This 2,000 mm beam guides two belt-driven carriages; 300 are needed a year, and the shop cannot machine over more than 600 mm. Heights are from the underside, widths from the middle. It holds two 8 mm hardened shafts at ±19 mm, 44.5 mm up, which 24 mm rollers, 11 mm wide with axes at ±33 mm, grip from outside. A 20 mm belt runs along the top with its back at 48.2 mm, and at each end a jaw 21.6 mm wide lies under it on a floor at 41.5 mm, while the clamp above it, 38 mm wide, comes to rest on the beam's top at 50 mm. End blocks are held by M5 screws at ±8.5 mm, 5.5 and 35.5 mm up. M5 square nuts (8 × 8 × 4 mm) must fit anywhere along the underside's middle and along both sides, 14 mm up. Supports are 500 mm apart; the carriages put up to 370 N between two of them. Mass matters.

Everything the rail does runs along its length, and 2 m cannot be milled here, so it is an extrusion in 6063-T6, sawn, tapped M5 at both ends and anodised. The shaft seats are open to the side. Once their lips are rolled down, the opening is about 7.5 mm, less than the 8 mm shaft, which is so held and still stands 2.6 mm proud for the rollers. The neck there is 40.8 mm wide and clears the rollers by 0.6 mm a side.

The belt channel is 22 mm wide and 8.5 mm deep. Three slots, 5.4 mm at the mouth and 8.6 mm inside, take the square nuts and stop them turning. Three closed voids save mass. Counting only 70 mm² of wall near the top and as much near the bottom, 39 mm apart, gives 53,000 mm⁴. Then 370 N at mid-span bends the rail at most 0.26 mm and stresses it to about 26 MPa.

The model, in build123d:

```python
"""Rail."""

from build123d import *

PITCH = {3: 0.5, 4: 0.7, 5: 0.8, 6: 1}
EDGE = 0.5  # corner radius inside the nut slots
RAIL_L, RAIL_W, RAIL_H = 2000, 45, 50
NECK_W = 40.8  # across the lips that hold the guide shafts
WAIST_W, WAIST_Z = 35, (21.5, 28, 34)  # the hollow in each flank: its start, deepest line and end
LIP_BEVEL = (1.9, 1.2)
CHANNEL_W, CHANNEL_Z, CHANNEL_BEVEL = 22, 41.5, 0.8  # the belt channel's width, its floor's height and the bevel at its mouth
SLOT_Z, SLOT_MOUTH, SLOT_LIP, SLOT_W, SLOT_DEPTH = 14, 5.4, 1.8, 8.6, 6.1  # for DIN 557 M5 square nuts
FLUTE_R, FLUTE_DEPTH, FLUTE_PITCH = 1.6, 0.12, 1.4
FLUTE_BANDS = ((1.4, 7), (17.7, 3), (35.2, 4))  # first height and count
CORE_X, CORE_Z, CORE_THREAD = 8.5, (5.5, 35.5), 15  # screw cores, tapped M5 at both ends
MAIN_VOID = [(4, 8.6), (6, 10.4), (14, 10.4), (14, 20.6), (16, 22.6), (14.9, 28), (15.4, 31), (5.5, 31), (4, 33), (4, 39.2)]  # right half
FOOT_VOID = [(13, 2.2), (20, 2.2), (20, 7.5), (13, 7.5)]
VOID_R = 1
GUIDE_D, GUIDE_X, GUIDE_Z = 8, 19, 44.5
GUIDE_TIGHT = 0.04
OPEN_SEAT_W = 8.1  # as extruded, before the lips are rolled down on the shafts
DOWN = (Align.CENTER, Align.CENTER, Align.MAX)
ON_BASE = (Align.CENTER, Align.MIN)


def across(y):
    """The plane at y with x and z as its axes; it faces -Y."""
    return Plane.XZ.offset(-y)


def facing(point, normal):
    return Plane(point, z_dir=normal)


def core_d(size):
    return size - PITCH[size]


def hole(d, depth):
    Cylinder(d / 2, depth, align=DOWN, mode=Mode.SUBTRACT)


def rail_section(rolled=True):
    side, neck, wall = RAIL_W / 2, NECK_W / 2, CHANNEL_W / 2
    with BuildSketch() as section:
        with BuildLine():
            Polyline((side, WAIST_Z[0]), (side, 0), (0, 0), (0, CHANNEL_Z), (wall, CHANNEL_Z), (wall, RAIL_H - CHANNEL_BEVEL),
                     (wall + CHANNEL_BEVEL, RAIL_H), (neck - LIP_BEVEL[0], RAIL_H), (neck, RAIL_H - LIP_BEVEL[1]), (neck, WAIST_Z[2]))
            ThreePointArc((neck, WAIST_Z[2]), (WAIST_W / 2, WAIST_Z[1]), (side, WAIST_Z[0]))
        make_face()
        with Locations((GUIDE_X, GUIDE_Z)):
            if rolled:
                Circle((GUIDE_D - GUIDE_TIGHT) / 2, mode=Mode.SUBTRACT)
            else:
                Circle(OPEN_SEAT_W / 2, mode=Mode.SUBTRACT)
                Rectangle(GUIDE_D, OPEN_SEAT_W, align=(Align.MIN, Align.CENTER), mode=Mode.SUBTRACT)
        for first, count in FLUTE_BANDS:
            flank = side if first < WAIST_Z[0] else neck
            with Locations([(flank + FLUTE_R - FLUTE_DEPTH, first + k * FLUTE_PITCH) for k in range(count)]):
                Circle(FLUTE_R, mode=Mode.SUBTRACT)
        with Locations([(CORE_X, z) for z in CORE_Z]):
            Circle(core_d(5) / 2, mode=Mode.SUBTRACT)
        for mouth in (Location((side, SLOT_Z), 90), Location((0, 0), 0)):
            with Locations(mouth):
                Rectangle(SLOT_MOUTH, SLOT_LIP, align=ON_BASE, mode=Mode.SUBTRACT)
                with Locations((0, SLOT_LIP)):
                    RectangleRounded(SLOT_W, SLOT_DEPTH - SLOT_LIP, EDGE, align=ON_BASE, mode=Mode.SUBTRACT)
        mirror(about=Plane.YZ)
    with BuildSketch() as voids:
        Polygon(*MAIN_VOID, *[(-x, z) for x, z in MAIN_VOID[::-1]], align=None)
        Polygon(*FOOT_VOID, align=None)
        Polygon(*[(-x, z) for x, z in FOOT_VOID[::-1]], align=None)
        fillet(voids.vertices(), VOID_R)
    return section.sketch - voids.sketch


rolled = True

section = rail_section(rolled)
with BuildPart() as rail:
    extrude(across(0) * section, amount=RAIL_L, dir=(0, 1, 0))
    for y, out in ((0, -1), (RAIL_L, 1)):
        with Locations([facing((x, y, z), (0, out, 0)) for x in (-CORE_X, CORE_X) for z in CORE_Z]):
            hole(5, CORE_THREAD)

result = rail.part
```
